This is the outer half of a split foot on a printer's travelling portal: it draws two 20 mm tubes into the foot, carries a swinging drive plate and holds a sensor. From the foot's underside at the rail's centre (x along the track, y toward the bed, z up), the tubes stand at x ±26, y -35; the foot's face, 100 mm wide and from z -38 to 42, lies at y -34.5 with holes for 4.2 mm screws at x ±43, z 12 and 32; the 20 mm plate, back at y -60.5, top edge at z 14 and out to x 26, may swing up 1.5° on a 6 × 35 shoulder screw (M5) at x -41, z -18, against a 30 N spring, 7.5 mm thick, from z 12 to 23 at x 16, y -66.5. The 42 mm pinion turns at x 0, z -11, on a rack with its top at z -30, its motor keeps within 28 mm of that axis, a 40 × 16 mm board stands upright at x 41, y -138, z -37, with holes for 2.2 mm screws at z -34 and -44, the drive peaks at 100 N, and ten mounts are needed yearly.

Clamp, pivot, spring seat and sensor arm lie in different planes, so at ten a year I print them as one piece in PA12.

The clamping half is 19.5 mm thick and stops 1 mm short of the foot's face. Its four screws therefore pull on the tubes and not on the foot.

An 18 mm wide lug hangs down for the pivot. Its seat is reamed to 5.97 mm over 14.6 mm, which takes out the shoulder screw's play; a 4.3 mm bore behind takes the thread.

A shelf above the plate holds the spring in a 2 mm deep pocket. A block beside it meets the plate's top edge at 1.5°, so the pinion can rise only 1.1 mm. An arch of 46 mm diameter leaves 2 mm round the pinion.

The sensor's arm is as wide as its board, 16 mm. It starts at x 33, 5 mm clear of the motor.

The model, in CadQuery:

```python
"""Motor mount. The front foot's cap, with the arm of the X sensor. Here z counts from the floor, 110 mm below the foot's underside."""

import math
import cadquery as cq

SIDES = (-1, 1)
P = 45
FOOT_H = 20
BASE_TOP = FOOT_H + P
SHAFT_Z = BASE_TOP + 25
BLOCK_TOP = SHAFT_Z + 20
MODULE = 1
RACK_SIDE = 15
PINION_TEETH = 40
PINION_R = MODULE * PINION_TEETH / 2
PINION_Z = BASE_TOP + RACK_SIDE - MODULE + PINION_R
PRESS = 0.03  # the printed seat is reamed so much under the shoulder screw, which takes out the play; the screw's thread holds it
RUN_OUT = 0.35  # the groove at a seat's floor that drill and reamer run out into, as a share of the difference between the seat's and the bore's diameters
HALF = 50
TUBE_D = 20
TUBE_X = 26
TUBE_Y = -35
CAP_Y, SLIT = -55, 1
CAP_BACK = TUBE_Y - SLIT / 2
FOOT_TOP = 152
FOOT_SCREWS = [(x, z) for x in (-43, 43) for z in (122, 142)]
X_MOTOR_Y, X_PLATE_T = -66.5, 6
SWING_PIVOT, SWING_LIFT, SWING_T, SWING_HALF, SWING_Z = (-41, 92), 1.5, 20, 26, (PINION_Z - 20, 124)  # the X motor's plate
SWING_Y, SWING_PLAY = X_MOTOR_Y + X_PLATE_T, 0.2
SHOULDER_D = 6
SHOULDER_L = 35
MESH_SPRING_X, SHELF_X, SHELF_Y = 16, 31, -73  # the spring presses 42 N into the mesh, which holds 60 N of drive without lifting
X_HOME = (41, -138, 73)
SPRING_D = 7.5
SPRING_L = 11
SPRING_POCKET = 2
HOME_L = 40
HOME_W = 16
HOME_HOLES = (-3, 7)


def across(y):
    """The XZ sketch plane at y; extrusions from it run toward -y."""
    return cq.Workplane("XZ", origin=(0, y, 0))


def block(xs, ys, zs):
    size = [b - a for a, b in (xs, ys, zs)]
    return cq.Workplane("XY", origin=(xs[0], ys[0], zs[0])).box(*size, centered=False)


def run_out(size, behind):
    return max(round(RUN_OUT * (size - behind), 1), 0)


def seat(size, depth, behind):
    """A reamed seat's hole, from the origin along y. A groove at the floor lets the tools run out."""
    r, groove = size / 2, run_out(size, behind)
    return (
        cq.Workplane("XY")
        .polyline([(0, 0), (r + 0.5, 0), (r, 0.5), (r, depth - groove),
                   (r + 0.3, depth - groove), (r + 0.3, depth), (0, depth)])
        .close()
        .revolve(360, (0, 0, 0), (0, 1, 0))
    )


TUBES = [(s * TUBE_X, TUBE_Y) for s in SIDES]
PILOT = {2.2: 1.7, 2.9: 2.3, 4.2: 3.3}  # for thread-forming screws
PINION_TIP_R = PINION_R + MODULE
MESH_SPRING_Z = SWING_Z[1] - SPRING_POCKET
SHELF_Z = MESH_SPRING_Z + SPRING_L - SPRING_POCKET


def foot_cap():
    """The half that draws both tubes into a foot. The X motor's plate swings on its lug; its shelf seats the spring, and stops the plate before the teeth can jump."""
    (x, z), lift = SWING_PIVOT, math.radians(SWING_LIFT)
    stop = z + (SWING_HALF - x) * math.sin(lift) + (SWING_Z[1] - z) * math.cos(lift)
    lug_y = SWING_Y + SWING_PLAY

    face = block((-HALF, HALF), (CAP_Y, CAP_BACK), (BLOCK_TOP, FOOT_TOP)).edges("|Y").edges(">Z").fillet(4)
    lug = block((-HALF, HALF + 2 * x), (lug_y, CAP_BACK), (z - 8, BLOCK_TOP + 4)).edges("|Y").edges("<Z").fillet(4)
    cap = (
        face.union(lug)
        .union(block((-SHELF_X, SHELF_X), (SHELF_Y, CAP_Y), (SHELF_Z, FOOT_TOP)))
        .union(block((SWING_HALF - 4, SHELF_X), (SHELF_Y, CAP_Y), (stop, SHELF_Z)))
    )

    spring = cq.Workplane("XY", origin=(MESH_SPRING_X, X_MOTOR_Y, SHELF_Z)).circle((SPRING_D + 0.5) / 2).extrude(SPRING_POCKET)
    pinion = across(CAP_BACK).center(0, PINION_Z).circle(PINION_TIP_R + 2).extrude(CAP_BACK - CAP_Y)
    screws = across(CAP_BACK).pushPoints(FOOT_SCREWS).circle(4.5 / 2).extrude(CAP_BACK - CAP_Y)
    pivot = across(CAP_BACK).center(x, z).circle(4.3 / 2).extrude(CAP_BACK - SWING_Y)
    cap = cap.cut(spring).cut(pinion).cut(screws).cut(pivot)

    r = TUBE_D / 2
    tube = (
        cq.Workplane("XZ")
        .polyline([(0, BLOCK_TOP), (r, BLOCK_TOP), (r, FOOT_TOP - 0.5), (r + 0.5, FOOT_TOP), (0, FOOT_TOP)])
        .close()
        .revolve(360, (0, 0, 0), (0, 1, 0))
    )
    for u, v in TUBES:
        cap = cap.cut(tube.translate((u, v, 0)))

    shoulder = seat(SHOULDER_D - PRESS, SHOULDER_L - SWING_T - 2 * SWING_PLAY, 4.3)
    return cap.cut(shoulder.translate((x, lug_y, z)))


x, y, z = X_HOME
arm = (
    cq.Workplane("YZ", origin=(x - HOME_W / 2, 0, 0))
    .polyline([(y, z - HOME_L / 2), (y + 10, z - HOME_L / 2), (y + 10, z + 12), (CAP_Y - 10, z + 16),
               (CAP_BACK, BLOCK_TOP - 10), (CAP_BACK, BLOCK_TOP), (CAP_Y, BLOCK_TOP), (CAP_Y, BLOCK_TOP + 4),
               (CAP_Y - 18, BLOCK_TOP + 4), (y, z + HOME_L / 2 + 4)])
    .close()
    .extrude(HOME_W)
)
home_holes = across(y).pushPoints([(x, z - u) for u in HOME_HOLES]).circle(PILOT[2.2] / 2).extrude(-10)

result = foot_cap().union(arm).cut(home_holes)
```
